Please seal the lid on the robot's shoulder joint. Behind it are a gear, a bearing and the arm's cable, and the robot works in rain, mud and frost and gets hosed down afterwards. A closed steel disc and the bearing's own seals keep the grease of gear and bearing away from the lid.

The lid is a flat aluminium disc, 142 across and 3 thick. It closes an opening of 122 in a flat machined rim that is also 142 across. Four M3 countersunk screws on a 132 circle, at 45° to the joint's centreline, pull it down. The joint has a vent, so there's no lasting pressure across the seal. The lid comes off when the cable is inspected, and must seal again afterwards. Quantity is 30 a year.

An O-ring would need a groove, and the screws stand in the middle of a rim only 10 mm wide. A flat ring covers the whole rim and seals on both sides of each screw: 3.3 mm of rubber is left between hole and edge, inside and out.

I use solid EPDM, which stands weather, ozone and frost and springs back when the lid is refitted. It swells in mineral grease, but the gear's grease doesn't reach it; keep greasy hands off it when the lid is refitted. The screws squeeze its 1.5 mm by only about 0.2 mm, and with only four of them it wouldn't seal midway between two, because they would be 104 mm apart along the rim. Squeezed that far, rubber of 60 Shore A (about 4 N/mm²) pushes back with at least 0.53 N/mm², or 5.3 N per mm of rim. That is if it can slide on lid and rim; where they grip it, so wide and thin a ring is up to ten times as stiff. Taken as a strip 10 wide and 3 thick, fixed at two screws, the lid would bow by 5.3 × 104⁴ / (384 × 70,000 × 22.5) = 1.0 mm; as a whole disc it would still bow by about 0.6 mm, three times the squeeze. So the gasket has holes for eight M3 screws on the same 132 circle, 45° apart, the first at 22.5° to the joint's centreline, where they clear the cable's hole through the rim. I ask the designers of lid and rim for the same eight, in place of the four at 45°: countersunk holes in the lid and M3 threads in the rim. The gasket mustn't be cut before both have them, because it doesn't fit the four. The screws are then 52 mm apart, and under 5.3 N per mm even the strip bows by only 0.06 mm. Gripped rubber (about 40 N/mm²) is squeezed less, but stays pressed all round: the strip then lies on a bed of 40 × 10 / 1.5 = 267 N/mm per mm of rim, which gives λ = (267 / (4 × 70,000 × 22.5))^¼ = 0.081 per mm. At 1,000 N a screw, the rubber midway, 26 mm from each, presses with 1,000 × 0.081 × e^(−2.1) × (cos 2.1 + sin 2.1) / 10 = 0.36 N/mm². With four screws the same sum comes out negative: the lid lifts there.

It is 142 outside and 122 inside, flush with rim and opening, with eight 3.4 mm holes. Laser cutting from sheet needs no die, which suits 30 a year.

CAD program (build123d, mm):

```python
"""Shoulder gasket. It is drawn in its place in the joint: its underside, which lies on the rim, is at z = 75.6."""

import math
from dataclasses import dataclass
from build123d import *

SLIP = 0.02  # clearance of a bearing ring that is pushed on by hand
BOND = 0.1  # glue gap of a tube joint, on the diameter
LEAD_IN = 0.5
CLEAR = {3: 3.4, 4: 4.5, 5: 5.5, 6: 6.6, 8: 9, 10: 11}  # ISO 273 medium
BEARING = {"6009": (45, 75, 16), "6205": (25, 52, 15), "6805": (25, 37, 7), "6803": (17, 26, 5), "6700": (10, 15, 4), "MR128": (8, 12, 3.5),
           "3000": (10, 26, 12), "3001": (12, 28, 12), "3004": (20, 42, 16)}  # ISO 15: bore, outside, width
WASHER_T = 1
FLIP = Rot(180, 0, 0)
ON = (Align.CENTER, Align.CENTER, Align.MIN)


@dataclass(eq=False)
class Screws:
    """A pattern of like screws. Each seat lies under a head, with z pointing out of the work; grip is the clamped length.

    sheet: the thickness of a sheet too thin to tap, which has nuts behind it. washer: the piece under each head.
    Every screw without a lock nut gets medium thread lock, which also seals it.
    """
    m: int
    length: int
    grip: float
    seats: list
    head: str = "Cap"
    sheet: float = 0
    washer: str = ""
    washer_t: float = WASHER_T

    @property
    def name(self):
        return f"{self.head} screw M{self.m}x{self.length}"


def polar(r, angle):
    return r * math.cos(math.radians(angle)), r * math.sin(math.radians(angle))


def spread(count, start=0.0):
    return [start + 360 * k / count for k in range(count)]


def spots(points, z, down=False):
    return [Pos(x, y, z) * (FLIP if down else Pos()) for x, y in points]


def circle(pcd, angles, z, down=False):
    return spots([polar(pcd / 2, a) for a in angles], z, down)


def radial(d, angles, z):
    return [Rot(0, 0, a) * Pos(d / 2, 0, z) * Rot(0, 90, 0) for a in angles]


GASKET_T = 1.5  # as cut; the screws squeeze it by about 0.2
LID_T = 3.04
BOARD_T = 1.6
STANDOFF = 15
SHIELD_T, SHIELD_WEB, SPIGOT, LIP = 14, 7, 3, 1.5
GROOVE_W = 2
HUB_RELIEF = 0.5  # between a hub's floor and its carrier
BEARING_LIP, KEEPER_T, SPACER_T = 2, 1.9, 3  # each rotor's front bearing is held both ways: by lip and keeper outside, by collar and spacer inside
SPLINE_ANGLES = spread(16, 11.25)  # the holes in the circular spline of a CSG set


@dataclass(eq=False)
class Motor:
    """A frameless motor; end is how far the windings stand out of the stack."""
    d: float
    stack: float
    end: float
    gap_d: float
    bore: float
    rim: float


@dataclass(eq=False)
class Spindle:
    """What the rotor shafts of one size share: bearings, key, cable liner and brake."""
    name: str
    d: float
    bore: float
    bearing: str
    key: int
    liner: tuple  # the stock tube; one that is too large for its bearing is ground down
    liner_bearing: str
    brake_d: float
    brake_t: float
    brake_pcd: float
    brake_m: int
    brake_screw: int

    def __post_init__(self):
        self.liner_d = min(self.liner[0], BEARING[self.liner_bearing][0] - SLIP)
        self.liner_seat = round(self.liner_d + BOND, 1)
        self.brake_screws = Screws(self.brake_m, self.brake_screw, self.brake_t, circle(self.brake_pcd, spread(3, 30), self.brake_t))
        self.keeper_screws = Screws(3, 8, KEEPER_T, circle(BEARING[self.bearing][1] + 9, spread(4, 45), KEEPER_T), "Button")


LARGE = Spindle("Large", d=20, bore=12, bearing="6805", key=4, liner=(10.2, 0.9), liner_bearing="6700", brake_d=84, brake_t=19, brake_pcd=76, brake_m=4, brake_screw=25)


@dataclass(eq=False)
class PitchJoint:
    """A drum joint. z runs along its axis toward the output, from the circular spline's face; x points at the link."""
    name: str
    drum_d: float
    cap_d: float
    skirt_d: float
    seal_d: float  # of the carrier, under the hub's skirt
    cover_d: float
    cover_t: float
    housing_end: float
    cover_end: float
    link_plane: float  # where the link on the hub lies
    boss_face: float
    boss_width: float
    motor: Motor
    spindle: Spindle
    spline: tuple  # outside, width, bolt circle, pitch circle of the teeth
    cup: tuple  # length; its boss's outside, thickness, bore and bolt circle
    ring: tuple  # crossed roller bearing: bore, outside, width, inner and outer bolt circles, holes in each
    threads: tuple  # of the circular spline, the bearing, the shield and the cup
    lengths: tuple  # of the screws in spline, cup, outer ring and hub
    cup_room: float
    clamp_t: float  # of the ring under the heads of the cup's screws
    spool_t: float
    hub_t: float
    floor_t: float  # of the hub, which takes the link's side load to the bearing
    cable_rise: float
    cable_hole: float
    gallery: tuple  # radius and diameter of the cable way past the stator
    setback: float = 0  # the motor lies so much further back, where the housing goes on under the cover

    def __post_init__(self):
        gear_m, ring_m, shield_m, cup_m = self.threads
        self.seat = self.cup[0] + self.spool_t
        self.face = self.seat + self.ring[2]
        self.top = self.face + self.hub_t
        self.floor = self.face + HUB_RELIEF + self.floor_t
        self.hub_seal = self.face - LIP - GROOVE_W
        self.cable_level = self.face + self.cable_rise
        self.channel_w = self.cable_hole + 1
        self.channel_floor = self.cable_level - self.channel_w / 2
        self.hub_foot = -self.spline[1] - 3
        self.web = self.hub_foot - SPACER_T
        self.front_bearing = self.web - BEARING[self.spindle.bearing][2]
        self.seam = self.housing_end + self.setback
        self.stack_top = self.front_bearing - BEARING_LIP - self.setback - self.motor.end - 2
        self.stack_foot = self.stack_top - self.motor.stack
        self.rear_bearing = self.housing_end + SPIGOT - BEARING[self.spindle.bearing][2]
        self.brake_face = self.housing_end - SHIELD_WEB
        self.shaft_end = self.brake_face - self.spindle.brake_t - 8
        self.liner_end = self.brake_face - self.spindle.brake_t - STANDOFF - BOARD_T
        self.shield_d = self.cover_d - 2 * self.cover_t - 0.3
        grip = self.lengths[0] - 1.6 * gear_m
        ring_angles = spread(self.ring[5], 180 / self.ring[5])
        self.covered = [a for a in SPLINE_ANGLES if any(abs(a - b) < 5 for b in ring_angles)]  # these holes lie under the output bearing's screws
        self.spline_screws = Screws(gear_m, self.lengths[0], grip, circle(self.spline[2], [a for a in SPLINE_ANGLES if a not in self.covered], grip - self.spline[1]))
        grip = self.cup[2] + self.clamp_t
        self.cup_screws = Screws(cup_m, self.lengths[1], grip, circle(self.cup[4], spread(8), self.cup[0] - grip, down=True))
        grip = self.ring[2] - ring_m - 0.4
        self.ring_screws = Screws(ring_m, self.lengths[2], grip, circle(self.ring[4], ring_angles, self.seat + grip))
        self.hub_screws = Screws(ring_m, self.lengths[3], self.floor - self.seat, circle(self.ring[3], spread(self.ring[5], 22.5 if self.ring[5] == 8 else 37.5), self.floor))
        self.lid_screws = Screws(3, 10, LID_T + GASKET_T, circle(self.cap_d - 10, spread(8, 22.5), self.top + GASKET_T + LID_T), "Countersunk")  # so close that the lid stays down between them
        self.shield_screws = Screws(shield_m, 20, SHIELD_T, circle(round(self.shield_d) - 2 * shield_m - 3, spread(4, 45), self.housing_end - SHIELD_T, down=True))
        self.cover_screws = Screws(3, 8, self.cover_t, radial(self.cover_d, (80, 180, 280), self.housing_end - 4.5), "Button")
        self.cover_seal = self.housing_end - SHIELD_T + 2  # inboard of the cover's screw holes


SHOULDER = PitchJoint("Shoulder", drum_d=142, cap_d=142, skirt_d=142, seal_d=138, cover_d=142, cover_t=1.52, housing_end=-147, cover_end=-236, link_plane=44, boss_face=86, boss_width=76,
                      motor=Motor(d=85, stack=40, end=5.5, gap_d=63, bore=51, rim=2.2), spindle=LARGE,
                      spline=(135, 17, 120, 101.6), cup=(28.6, 64, 8.5, 32, 50), ring=(55, 120, 15, 65, 105, 8), threads=(6, 5, 4, 10), lengths=(60, 25, 20, 40),
                      cup_room=9, clamp_t=6.3, spool_t=11, hub_t=21, floor_t=15, cable_rise=12, cable_hole=9, gallery=(52, 9), setback=47)


def section(*points, hollow=False, edge=LEAD_IN):
    """Half section through (diameter, z) corners. The metal's square outside edges are broken; hollow: the section is of a bore."""
    corners = [Vector(d / 2, z) for d, z in points]
    if sum(a.X * b.Y - b.X * a.Y for a, b in zip(corners, corners[1:] + corners[:1])) < 0:
        corners.reverse()
    outline = []
    for before, corner, after in zip(corners[-1:] + corners[:-1], corners, corners[1:] + corners[:1]):
        come, go = corner - before, after - corner
        turn = come.normalized().cross(go.normalized()).Z * (-1 if hollow else 1)
        if edge and turn > 0.999 and corner.X > 0 and min(come.length, go.length) > 2.8 * edge:
            outline += [corner - come.normalized() * edge, corner + go.normalized() * edge]
        else:
            outline.append(corner)
    with BuildSketch(Plane.XZ) as half:
        Polygon(*outline, align=None)
    return half.sketch


def turn(*points, edge=LEAD_IN):
    revolve(section(*points, edge=edge), Axis.Z)


def drill(seats, d, top, bottom):
    """Holes along each seat's axis, between two heights above it."""
    with Locations(*[seat * Pos(0, 0, bottom) for seat in seats]):
        Cylinder(d / 2, top - bottom, align=ON, mode=Mode.SUBTRACT)


def ring(inside, outside, height, z=0.0, edge=0.0):
    with BuildPart() as piece:
        turn((inside, z), (outside, z), (outside, z + height), (inside, z + height), edge=edge)
    return piece.part


j = SHOULDER

with BuildPart() as piece:
    add(ring(j.cap_d - 20, j.cap_d, GASKET_T, j.top))
    drill(j.lid_screws.seats, CLEAR[j.lid_screws.m], 0, -j.lid_screws.grip)

result = piece.part
```
